This is the body of a plug-in module with two fans for a network switch; we need 50,000 a year. Measure from the bay's centreline, its floor, and the chassis face, with depth positive into the bay.

- Bay: 87 wide, 42 high. Beyond 34 mm deep, ribs take 3 mm off each side above a height of 14.
- Chassis threads: 47.5 mm either side, 16 high on the left and 26 on the right. A ferrule with a 4.6 mm shank goes there, flared to 5.4 at 90° and flush behind. The next module's fixings start 48.5 mm from our centre.
- Fans: 40 mm square, 28 deep, inlet at depth 0, axes 20.5 mm either side and 21 high. M3 screws on a 32 mm square; blades sweep radii 12.5 to 18.4.
- Board shelf: 83.8 wide, its sides 0.2 to 12 high and 32 to 54.5 deep.

A 5 mm probe must not pass to the blades. A 100 N pull, 36.5 mm off centre with the fixings tight, must not bend it. It earths the module.

The body is one sheet of 1 mm galvanised HX340LAD: bare zinc earths the module, and a progressive die followed by a U-die suits the volume. The front carries the fans. The cheeks stand 41 high to a depth of 31, then drop to 12 mm rails that pass under the ribs. The rails' tips turn in by 25° as a lead-in.

Each ear is cut out of its cheek and stays flat when the cheek is bent back, with 1.1 mm reliefs at its root. The pull puts 100 × 84 / 95 = 88 N on the nearer ear. With the ferrule clamped flat, the 3.6 mm from root to ferrule, 8 x 1 in section, can see 239 MPa in bending, since the 2 mm strip beside the grille lets its root turn. Against a yield of 140, which the mill would have to agree to, an ear in DX51D would bend. HX340LAD yields at 340 or more, 1.4 times that stress. It also springs back more, so the U-die has to bend the cheeks further past square. Twist from an off-centre pull comes on top, so this is to be tested.

The grille is pierced in the front: a 23 mm disc over the hub, a ring and seven swept spokes. Its webs are 1 mm wide, as narrow as the sheet is thick. Gaps reach 4.3 mm, and about 75 percent is open over the blades.

CAD program (CadQuery, mm):

```python
"""Carrier. Front, cheeks and rails are one sheet. Each ear is cut out of its cheek, and stays flat when that is bent back."""

import math
import cadquery as cq

SIDES = (-1, 1)
T, BEND_R, RELIEF = 1, 0.8, 1.1  # galvanised HX340LAD: the ears would bend in DX51D
BEND_OUT = BEND_R + T
WIDTH, HEIGHT = 86, 41  # fits a 1U bay, whose stops above the low rails keep out a tray that is upside down
EAR_X, EAR_W = 47.5, 8
EAR_Z = {-1: 16, 1: 26}  # staggered, so that the ears of two neighbouring trays pass each other
DISC_D, RING_D, WEB, GRILLE_D, GRILLE_FLATS, PAD_R = 23, 32, 1, 41.5, 37.4, 3.7
SPOKES, SPOKE = 7, ((11, 10), (16, 21), (22, 34))  # radius and angle along a spoke
CHEEK_Y, NOTCH_Y, RAIL_H, RAIL_Y, TIP_Y, TIP_L, TIP_ANGLE = 31, 10.3, 12, 56.5, 59.6, 2.5, 25
M3_CLEAR = 3.4
SHANK_D = 4.6
FLARE_D = 5.4
FAN = 40
HOLE_PITCH = 32
FAN_X, FAN_Z = 20.5, T + FAN / 2


def polar(r, angle):
    return r * math.cos(math.radians(angle)), r * math.sin(math.radians(angle))


def channel(width, height):
    """A sheet with both sides bent up; its underside is at 0."""
    outer = (
        cq.Workplane()
        .box(width, height, HEIGHT, centered=(True, False, False))
        .edges("|Z and <Y")
        .fillet(BEND_OUT)
    )
    inner = (
        cq.Workplane()
        .box(width - 2 * T, height - T, HEIGHT, centered=(True, False, False))
        .edges("|Z and <Y")
        .fillet(BEND_R)
    )
    return outer.cut(inner.translate((0, T, 0)))


def bent_tab(plane, angle, length):
    """The section of a bend and the leg after it: it leaves the origin along +x and turns toward +y."""

    def point(r, turn, along=0):
        c, s = polar(1, turn)
        return r * s + along * c, BEND_OUT - r * c + along * s

    return (
        cq.Workplane(plane)
        .moveTo(0, 0)
        .threePointArc(point(BEND_OUT, angle / 2), point(BEND_OUT, angle))
        .lineTo(*point(BEND_OUT, angle, length))
        .lineTo(*point(BEND_R, angle, length))
        .lineTo(*point(BEND_R, angle))
        .threePointArc(point(BEND_R, angle / 2), (0, T))
        .close()
    )


def spoke(width):
    path = [cq.Vector(*polar(*p)) for p in SPOKE]
    arc = cq.Edge.makeThreePointArc(*path)
    centre, radius = arc.arcCenter(), arc.radius()
    outer, inner = [
        [(centre + (p - centre) * (r / radius)).toTuple()[:2] for p in path]
        for r in (radius + width / 2, radius - width / 2)
    ]
    return (
        cq.Workplane()
        .moveTo(*outer[0])
        .threePointArc(outer[1], outer[2])
        .lineTo(*inner[2])
        .threePointArc(inner[1], inner[0])
        .close()
        .extrude(T)
    )


def grille():
    """The openings in front of a fan, as a solid that reaches through the front."""
    # the openings are drawn T / 2 too small all round, then grown, which rounds their corners
    openings = (
        cq.Workplane()
        .circle((GRILLE_D - T) / 2)
        .extrude(T)
        .intersect(cq.Workplane().rect(GRILLE_FLATS - T, GRILLE_FLATS - T).extrude(T))
        .cut(cq.Workplane().circle((RING_D + WEB + T) / 2).circle((RING_D - WEB - T) / 2).extrude(T))
        .cut(cq.Workplane().circle((DISC_D + T) / 2).extrude(T))
        .cut(cq.Workplane().rarray(HOLE_PITCH, HOLE_PITCH, 2, 2).circle(PAD_R + T / 2).extrude(T))
    )
    web = spoke(WEB + T)
    for i in range(SPOKES):
        openings = openings.cut(web.rotate((0, 0, 0), (0, 0, 1), i * 360 / SPOKES))
    outlines = [
        wire
        for face in openings.faces(">Z").vals()
        for wire in face.outerWire().offset2D(T / 2, "arc")
    ]
    return (
        cq.Workplane()
        .newObject(outlines)
        .toPending()
        .extrude(-T)
        .rotate((0, 0, 0), (1, 0, 0), 90)
    )


flat = WIDTH / 2 - BEND_OUT
carrier = channel(WIDTH, RAIL_Y + T).translate((0, -T, 0))

# lead-in for the bay
tip_plane = cq.Plane(origin=(WIDTH / 2, RAIL_Y, 0), xDir=(0, 1, 0), normal=(0, 0, 1))
tip = bent_tab(tip_plane, TIP_ANGLE, TIP_L).extrude(RAIL_H)
carrier = carrier.union(tip).union(tip.mirror("YZ"))

cheek = (
    cq.Workplane("YZ", origin=(-WIDTH, 0, 0))
    .polyline([(-T, 0), (TIP_Y, 0), (TIP_Y, RAIL_H), (CHEEK_Y, RAIL_H), (CHEEK_Y, HEIGHT), (-T, HEIGHT)])
    .close()
    .extrude(2 * WIDTH)
    .edges("|X and >Y")
    .fillet(2 * T)
    .edges("|X and >Z")
    .edges(">Y")
    .fillet(2 * T)
    .edges(cq.selectors.NearestToPointSelector((0, CHEEK_Y, RAIL_H)))
    .fillet(T / 2)
)
carrier = carrier.intersect(cheek)

for side in SIDES:
    notch = (
        cq.Workplane("YZ", origin=(side * flat, 0, EAR_Z[side]))
        .slot2D(2 * NOTCH_Y, EAR_W + 2 * RELIEF)
        .extrude(side * BEND_OUT)
    )
    ear = (
        cq.Workplane("XZ", origin=(side * (flat + 1), 0, EAR_Z[side]))
        .slot2D(2 * (EAR_X - flat - 1) + EAR_W, EAR_W)
        .extrude(T)
    )
    carrier = carrier.cut(notch).union(ear)

openings = grille()
for side in SIDES:
    screws = (
        cq.Workplane("XZ", origin=(side * FAN_X, 0, FAN_Z))
        .rarray(HOLE_PITCH, HOLE_PITCH, 2, 2)
        .circle(M3_CLEAR / 2)
        .extrude(T)
    )
    reliefs = (
        cq.Workplane("XZ", origin=(side * flat, 0, EAR_Z[side]))
        .rarray(1, EAR_W + RELIEF, 1, 2)
        .circle(RELIEF / 2)
        .extrude(T)
    )
    carrier = carrier.cut(openings.translate((side * FAN_X, 0, FAN_Z))).cut(screws).cut(reliefs)

carrier = (
    carrier.copyWorkplane(cq.Workplane("ZX"))
    .pushPoints([(EAR_Z[side], side * EAR_X) for side in SIDES])
    .cskHole(SHANK_D, FLARE_D, 90)
)

result = carrier
```
